- Closes one end of a film guide roller and centres its shaft.
- Datum: the tube's end face.
- Tube: aluminium, 40 mm outside, bored to 35 mm for a depth of 21 mm.
- Shaft: a 14.03 mm seat, pressed in from the tube's side up to its head, with a 12 mm journal outside.
- Bearing: the inner ring's face, 18 mm across, stands 4 mm outside the datum. The roller may touch this ring but not the housing round it.
- Load: up to 170 N across the shaft at this end.
- Runs at about 325 rpm whenever film is drawn; dry and indoors.
- Each robot has four, so 1,200 a year.

The plug turns two press fits into one straight roller, so its bore and outside must be concentric. Turning and boring it in one clamping from aluminium bar gives that, and matching the tube's metal keeps the fit the same when it warms.

The body is 35.08 mm in diameter, a press of 0.08 mm in the tube, and 20 mm long. That length steadies the shaft: 170 N acting about 13 mm outside the tube is a moment of only 2.2 N·m on the seat.

A 40 mm rim, 2 mm thick, stops against the tube's end and sets the roller's length. On it a hub 18 mm across stands 2 mm higher. Together they fill the 4 mm to the bearing and touch nothing but its inner ring.

The 14 mm bore grips the shaft by 0.03 mm and has a small lead-in on the side from which the shaft enters.

CAD program (build123d, mm):

```python
"""Idler plug."""

from build123d import *

PLUG_HUB = 2
PLUG_L = 20
PLUG_BORE = 14
IDLER_TUBE = (40, 3)


def half_section(*points):
    """The half section (r, z) of a round piece."""
    with BuildSketch(Plane.XZ) as s:
        Polygon(*points, align=None)
    return s.sketch


tube = IDLER_TUBE

d, wall = tube
r, hole = d / 2 - wall + 0.54, PLUG_BORE / 2
with BuildPart() as p:
    revolve(half_section((hole, 0.5 - PLUG_L), (hole + 0.5, -PLUG_L), (r - 0.6, -PLUG_L), (r, 1 - PLUG_L), (r, 0), (d / 2, 0), (d / 2, 2), (9, 2), (9, 2 + PLUG_HUB), (hole, 2 + PLUG_HUB)), Axis.Z)

result = p.part
```
